A belt pulley outside a robot's wrist has to turn the input of a reducer inside it, and this part joins them. Counted outward from the inner end of the reducer's input, that input has a Ø12 keyed bore 25 mm long; a hardened seal ring of Ø12 bore fills the next 12.5 mm, a ball bearing of 12 mm bore stands from 37.5 to 43.5 mm, and the pulley, bored Ø11 and keyed, from 52.5 to 67 mm. Peak torque is 2 N m at 4,000 rpm, the belt's working pull is 107 N, keys are 4 mm wide and 10 mm long, and the build is 600 a year.

The bores of the neighbours set the diameters, so the work lies in how things are held endways. The shaft is turned from 42CrMo4 bar, 66 mm long.

A Ø15 collar between bearing and pulley is the only shoulder. From the inside, an M4 end screw pulls reducer input, seal ring and bearing against it in one stack. From the outside, a second screw clamps the pulley to its other face. The shaft ends 0.5 mm inside the hub at both ends, so the washers press on the hubs.

Only the bearing seat is a tight fit, at 12.005 mm. The rest is 0.02 mm under size and slides. The seal runs on its own ring, so the shaft needs no hardening.

With both belt strands counted as 214 N, bending at the collar is 3.5 N m, or 21 MPa in Ø12.

The model, in CadQuery:

```python
"""Bend shaft. z runs outward along its axis; the inner end of the reducer's input is at z = 24.5, and the shaft starts at z = 25."""

import math
import cadquery as cq

RAMP = 1  # length of the cone that leads up to a press fit
SHAFT_GRIP = 0.005
SNUG = 0.02  # play of a shaft in a hub
POINT = 140
CHAMFER = 0.4
SHAFT_SHOULDER = 5
MOTOR_SHAFT = 11
KEYS = {11: (4, 10, 2.5), 12: (4, 10, 2.5)}  # DIN 6885, by shaft: width, length, depth in the shaft
REDUCER_BORE, REDUCER_REAR = 12, 0.5  # the reducer's input
PULLEY_W = 14.5
SIDE_X = 72
J5_FLANGE_X = 63
J5_FLANGE_GRIP = 5
J5_SEAT = 24
SHAFT_BEARING = (12, 24, 6)  # 6901, sealed, with clearance C3


def key_seat(shaft, shoulder):
    w, length, sunk = KEYS[shaft]
    return (
        cq.Workplane("YZ", origin=(shaft / 2 - sunk, 0, shoulder + 1 + length / 2))
        .slot2D(length, w, 90)
        .extrude(sunk + 0.5)
    )


def end_tap(z, way, size=4, pitch=0.7):
    """For the screw and washer that clamp a hub to its shoulder. way: 1 where the shaft's end looks up, -1 where it looks down."""
    thread = 2 * size
    depth = thread + math.ceil(2 * pitch)
    r, core = size / 2, (size - pitch) / 2
    tip = core / math.tan(math.radians(POINT / 2))
    profile = [(0, 0), (r, 0), (r, thread), (core, thread), (core, depth), (0, depth + tip)]
    return (
        cq.Workplane("XZ")
        .polyline([(x, z - way * down) for x, down in profile])
        .close()
        .revolve(360, (0, 0), (0, 1))
    )


END_GAP = 0.5  # a shaft ends this far inside its hub, so that the washer clamps the hub
SHAFT_COLLAR = 15
PULLEY_SEAT = (SIDE_X + SHAFT_SHOULDER, SIDE_X + SHAFT_SHOULDER + PULLEY_W - END_GAP)
BEARING_SEAT = SHAFT_BEARING[0] + SHAFT_GRIP
J5_FLANGE_END = J5_FLANGE_X + J5_FLANGE_GRIP
J5_BEARING_X = J5_FLANGE_END - SHAFT_BEARING[2]
J5_HUB_X = J5_SEAT + REDUCER_REAR
BEND_KEY = J5_HUB_X + 10
START = J5_HUB_X + END_GAP

hub_r = (REDUCER_BORE - SNUG) / 2
bearing_r = BEARING_SEAT / 2
collar_r = SHAFT_COLLAR / 2
pulley_r = (MOTOR_SHAFT - SNUG) / 2

blank = (
    cq.Workplane("XZ")
    .polyline([
        (0, START),
        (hub_r - CHAMFER, START),
        (hub_r, START + CHAMFER),
        (hub_r, J5_BEARING_X - RAMP),
        (bearing_r, J5_BEARING_X),
        (bearing_r, J5_FLANGE_END),
        (collar_r - CHAMFER, J5_FLANGE_END),
        (collar_r, J5_FLANGE_END + CHAMFER),
        (collar_r, PULLEY_SEAT[0] - CHAMFER),
        (collar_r - CHAMFER, PULLEY_SEAT[0]),
        (pulley_r, PULLEY_SEAT[0]),
        (pulley_r, PULLEY_SEAT[1] - CHAMFER),
        (pulley_r - CHAMFER, PULLEY_SEAT[1]),
        (0, PULLEY_SEAT[1]),
    ])
    .close()
    .revolve(360, (0, 0), (0, 1))
)

result = (
    blank
    .cut(key_seat(REDUCER_BORE, BEND_KEY))
    .cut(end_tap(START, -1))
    .cut(key_seat(MOTOR_SHAFT, PULLEY_SEAT[0]))
    .cut(end_tap(PULLEY_SEAT[1], 1))
)
```
